The lock bolt of an air-driven indexing table carries its own piston, in an upright cylinder. This cap closes the cylinder from below and guides the bolt's lower end. Heights are from the top face of the circlip that holds the cap.

The housing is bored 39 mm from 0 to 7, and 36 mm above that. Below 0 the bore is 40 mm, with the circlip's groove in it, and seals must get past undamaged. The bolt is 19.985 mm across, hardened and ground, and slides 7 mm. The piston's underside must stop at height 9. Air for the upward stroke enters through a 3 mm hole in the cylinder wall, centred at height 9, and must reach the piston from there.

Pressure is up to 8 bar, sealed at bolt and housing. Twisting the locked table presses the bolt sideways in the cap with up to 1,730 N. It cycles every four seconds, two shifts a day; 500 a year.

This is a bearing, a seal carrier and a piston stop in one, so it is turned from CuSn12 bronze, which runs well on a hardened bolt. The 20.02 mm bore leaves 0.035 mm of play. Beside the seal groove 6.4 mm of its length bears: 1,730 / (20 × 6.4) = 14 MPa.

A rim 6.9 mm high fits between circlip and step with 0.1 mm to spare. At 8 bar it loads the circlip with 880 mm² × 0.8 MPa = 704 N.

A boss rises to height 9 and stops the piston. It is only 28 mm across in the 36 mm cylinder, so a 4 mm wide ring of space stays open round it and air reaches the piston from the first moment.

Two O-rings of 2 mm cord lie at the same height, one inside and one outside, which keeps the cap short. The outer groove is 35.7 mm across at its floor. The ring then measures 39.7 mm, passes the 40 mm bore untouched, and is squeezed only in the 39 mm seat.

The part in OpenSCAD (millimetres):

```openscad
// End cap.

$fn = 96;

// groove for an O-ring of 2 mm cord; deeper where the lock slides in it
CORD_W = 2.6;
CORD_H = 1.65;
SLIDING_H = 1.75;
LEAD = 0.5;  // chamfer at fits
LOCK_STROKE = 7;
GUIDE_D = 20;
PISTON_Z = [45, 51];
CAP_SEAT = 39;  // under the circlip's bore, so that the cap's O-ring passes the groove's edges untouched
CAP_Z = 29;
CAP_D = CAP_SEAT - 0.03;
CAP_RIM = 6.9;
CAP_BOSS_D = 28;
CAP_HOLE = 20.02;
CAP_SEAL = 2.6;
CAP_L = PISTON_Z[0] - LOCK_STROKE - CAP_Z;
CAP_EDGE = 0.3;

// Half section of a tube, from diameter inner to outer and from z0 to z1.
module tube_section(inner, outer, z0, z1) {
    translate([inner / 2, z0])
        square([(outer - inner) / 2, z1 - z0]);
}

module cap() {
    r = CAP_D / 2;
    bore = CAP_HOLE / 2;
    rotate_extrude()
        difference() {
            polygon([
                [bore, 0], [r - CAP_EDGE, 0], [r, CAP_EDGE],
                [r, CAP_RIM - LEAD], [r - LEAD, CAP_RIM],
                [CAP_BOSS_D / 2, CAP_RIM], [CAP_BOSS_D / 2, CAP_L], [bore, CAP_L]
            ]);
            tube_section(CAP_SEAT - 2 * CORD_H, CAP_SEAT, CAP_SEAL, CAP_SEAL + CORD_W);
            tube_section(0, GUIDE_D + 2 * SLIDING_H, CAP_SEAL, CAP_SEAL + CORD_W);
        }
}

cap();
```
